A motor's stator is a ring of twelve separate teeth, each a stack of 78 sheets, 39 mm long, locked together in the die. This is the last sheet of each stack: it must lock to the sheet before it, but let the next stack come away. Twelve a motor, 1.2 million a year.

Along the tooth's centreline, from the shaft axis, in mm:

- Rotor 32 across, gap 0.5; field in the gap 0.9 T, alternating at up to 417 Hz.
- Housing bore 55, to grip by 0.08.
- The sheet before has buttons 1.22 across, 0.25 high, at 19.3 and 22.3.
- An end cap's peg, 1.14 across, at 25.3.
- A 2 mm dowel reaches in to 26.6 from outside.
- Each flank of the tooth takes 52 turns, 0.6 over the enamel, and 0.15 paper.

The closed ring must hold together while its outer seams are welded.

The sheet is 0.5 mm M400-50A, blanked in the stack's own die. Where other sheets get a half-sheared button, this one is pierced through, 1.2 mm. It takes the buttons of the sheet before with 0.02 mm of grip and offers none to the next, so the stacks part there.

The shoe is 6.8 mm wide and the tooth 4.5 mm, so 0.9 T in the gap becomes about 1.4 T in the tooth. Each half slot then has 23 mm², of which the paper leaves 20 mm², against 52 x 0.6² = 19 mm² for the wire: it fits only if wound in close layers.

A round tongue on one edge enters a socket in the next tooth. Its head is 0.86 mm wide and the socket's neck 0.67 mm, so it cannot pull out sideways. A 0.2 mm relief at each seam takes the weld bead. The peg's hole and the dowel's notch, 2.1 mm wide and 1 mm deep, lie on the centreline, where most of the flux turns off to either side.

The part in OpenSCAD (millimetres):

```openscad
// Tooth end lamination.

$fn = 96;

STATOR_D = 55;
DOWEL_CLEAR = 2.1;
TEETH = 12;
SHEET = 0.5;
PITCH = 360 / TEETH;
BORE_D = 33;
SHRINK = 0.08;
TOOTH_W = 4.5;
SHOE_BACK = 17.6;
SHOE_W = 6.8;
YOKE_IN = 24.4;
// its head is wider than its neck, so the closed ring holds together
TONGUE_AT = 26.3;
TONGUE_R = 0.45;
TONGUE_OUT = 0.3;
TONGUE_PLAY = 0.02;
SEAM_RELIEF = [0.2, 1.2]; // the relief for the weld's bead: depth, width
BACK_NOTCH = 1;
PEG_AT = 25.3;
PEG_HOLE = 1.2;
// they lock each sheet to the next
DIMPLE_D = 1.2;
TOOTH_DIMPLES = [[19.3, 0], [22.3, 0]];

function polar(r, degrees) = [r * cos(degrees), r * sin(degrees)];

function arc(r, from, to, steps = 48) =
    [for (i = [0:steps]) polar(r, from + (to - from) * i / steps)];

function slot_middle(x) = x * tan(PITCH / 2);

// One twelfth of the ring, the tooth along +X.
module tooth_outline() {
    outer = (STATOR_D + SHRINK) / 2;
    edge = PITCH / 2;
    tip = asin(SHOE_W / BORE_D);
    side = [
        [YOKE_IN, slot_middle(YOKE_IN)],
        [YOKE_IN, TOOTH_W / 2],
        [SHOE_BACK, TOOTH_W / 2],
        [SHOE_BACK, SHOE_W / 2]
    ];

    difference() {
        union() {
            polygon(concat(
                arc(outer, -edge, edge),
                side,
                arc(BORE_D / 2, tip, -tip),
                [for (i = [len(side) - 1:-1:0]) [side[i][0], -side[i][1]]]
            ));
            rotate(edge)
                translate([TONGUE_AT, TONGUE_OUT])
                    circle(TONGUE_R - TONGUE_PLAY);
        }
        rotate(-edge)
            translate([TONGUE_AT, TONGUE_OUT])
                circle(TONGUE_R);
        for (a = [-edge, edge])
            rotate(a)
                translate([outer, 0])
                    square([2 * SEAM_RELIEF[0], SEAM_RELIEF[1]], center = true);
        // the winder grips the tooth here, and the top tooth slides onto the housing's dowel
        translate([outer, 0])
            offset(r = 0.25)
                square([2 * BACK_NOTCH - 0.5, DOWEL_CLEAR - 0.5], center = true);
        translate([PEG_AT, 0])
            circle(PEG_HOLE / 2);
    }
}

linear_extrude(SHEET)
    difference() {
        tooth_outline();
        for (p = TOOTH_DIMPLES)
            translate(p)
                circle(DIMPLE_D / 2);
    }
```
